- Enclose the drive board at the end of a robot's wrist joint. Heights are on the joint's axis, from the housing's rim.
- Housing: 80 mm outside and 73 mm inside, its rim cut by a plane leaning 25°. A soft gasket on it is 1.4 mm thick when squeezed.
- Circuit board: 72 mm across, from 16 to 17.6 mm.
- Three M3 standoffs, 5.5 mm across flats, stand evenly spaced on a 64 mm circle, one of them at the rim's lowest side, and end at 33.6 mm. A separate lid is screwed to them.
- A soft translucent ring lies under the lid. Its underside is at 30.9 mm and it covers 50 to 78.8 mm across. Lamps on the board must light it from inside.
- People lean on the joint and bump it. A sideways push should go into the housing and not into the electronics.
- IP54, indoors.
- 1,500 a year.

At 1,500 a year a thin shell with a slanted edge is a moulding. I choose PC-ABS for its toughness and paint it. The wall is 2 mm with 0.7° of draft, so the mould opens along the axis. This leaves about 1.6 mm round the board, except at the rim's high side. There the sleeve starts above the board, whose edge lies within the housing's rim with 0.5 mm to spare.

The lower edge follows the 25° rim and presses the gasket. Outside it a skirt reaches 2.5 mm down over the housing, with 0.26 to 0.35 mm of play. A sideways push takes up that play, bending the standoffs slightly, and then bears on the casting. A bead 1.7 mm proud gives the skirt its thickness and tapers over 3 mm of height to a step of 0.3 to 0.8 mm.

The top is a flat rim with a 51 mm window, through which the lamps reach the ring. Three 6.6 mm holes let the standoffs pass, since they measure 6.35 mm over their corners. The lid's screws therefore clamp the sleeve between ring and gasket, and it needs none of its own.

CAD program (CadQuery, mm):

```python
"""Small cap sleeve. Z is the joint's axis, which the housing's rim crosses at z = 28: add 28 to the brief's heights. The rim rises towards +X."""

from math import cos, radians, sin, tan
import cadquery as cq

r, rim_z, pillar_r = 40, 28, 32
cap_t = 2
ledge_z = (-20, -11)
pillars = (55, 16)
SLANT = 25  # of the seam between housing and cap
PILLAR_START = 60
GASKET_T, LIGHT_T, SQUEEZE, LIGHT_SQUEEZE = 2, 3, 0.6, 0.3  # closed-cell foam; soft silicone
CAP_DRAFT = 0.7
BEAD, BEAD_HEIGHT = (1.6, 1.7, 0.3), 3  # round the cap's slanted rim: how far it stands out at its edge, crest and top
SKIRT, SKIRT_PLAY = 2.5, (0.35, 0.2)  # the bead reaches so far over the housing, with this play at its edge and its root
SLEEVE_HOLE = 6.6
BOARD_T = 1.6

board_z = ledge_z[1] + pillars[0]
lid_z = board_z + BOARD_T + pillars[1]
light_z = lid_z - LIGHT_T + LIGHT_SQUEEZE
cap_rim_z = rim_z + (GASKET_T - SQUEEZE) / cos(radians(SLANT))
cap_low_z = cap_rim_z - r * tan(radians(SLANT))
window_r = pillar_r - 6.5


def slanted(z):
    return cq.Plane(
        origin=(0, 0, z),
        xDir=(cos(radians(SLANT)), 0, sin(radians(SLANT))),
        normal=(-sin(radians(SLANT)), 0, cos(radians(SLANT))),
    )


def cap_cone(wall, top_z):
    """The drafted body of the sleeve, or with a wall its inside."""
    cone_r = lambda z: r - wall - (z - cap_low_z) * tan(radians(CAP_DRAFT))
    return (
        cq.Workplane("XZ")
        .polyline([(0, -5), (cone_r(-5), -5), (cone_r(top_z), top_z), (0, top_z)])
        .close()
        .revolve(360, (0, 0, 0), (0, 1, 0))
    )


def oval_band(*rims):
    """A solid between ovals that lie parallel to the slanted seam; each is given by its radius as seen along Z, and its height."""
    ovals = [cq.Workplane(slanted(z)).ellipse(rim_r / cos(radians(SLANT)), rim_r).val() for rim_r, z in rims]
    return cq.Workplane(obj=cq.Solid.makeLoft(ovals, True))


def sleeve_body():
    above_bead = cq.Workplane(slanted(cap_rim_z + BEAD_HEIGHT)).rect(200, 200).extrude(100)
    bead = oval_band((r + BEAD[1], cap_rim_z), (r + BEAD[2], cap_rim_z + BEAD_HEIGHT))
    return cap_cone(0, light_z).intersect(above_bead).union(bead)


def sleeve_skirt():
    """It reaches over gasket and housing, and leads a push on the cap into the casting."""
    edge = rim_z - SKIRT
    outside = oval_band((r + BEAD[0], edge), (r + BEAD[1], cap_rim_z))
    inside = oval_band((r + SKIRT_PLAY[0], edge), (r + SKIRT_PLAY[1], cap_rim_z))
    return outside.cut(inside)


result = (
    sleeve_body()
    .cut(cap_cone(cap_t, light_z - cap_t))
    .union(sleeve_skirt())
    .faces(">Z")
    .workplane(origin=(0, 0, light_z))
    .hole(2 * window_r, cap_t)
    .polarArray(pillar_r, PILLAR_START, 360, 3)
    .hole(SLEEVE_HOLE, cap_t)
)
```
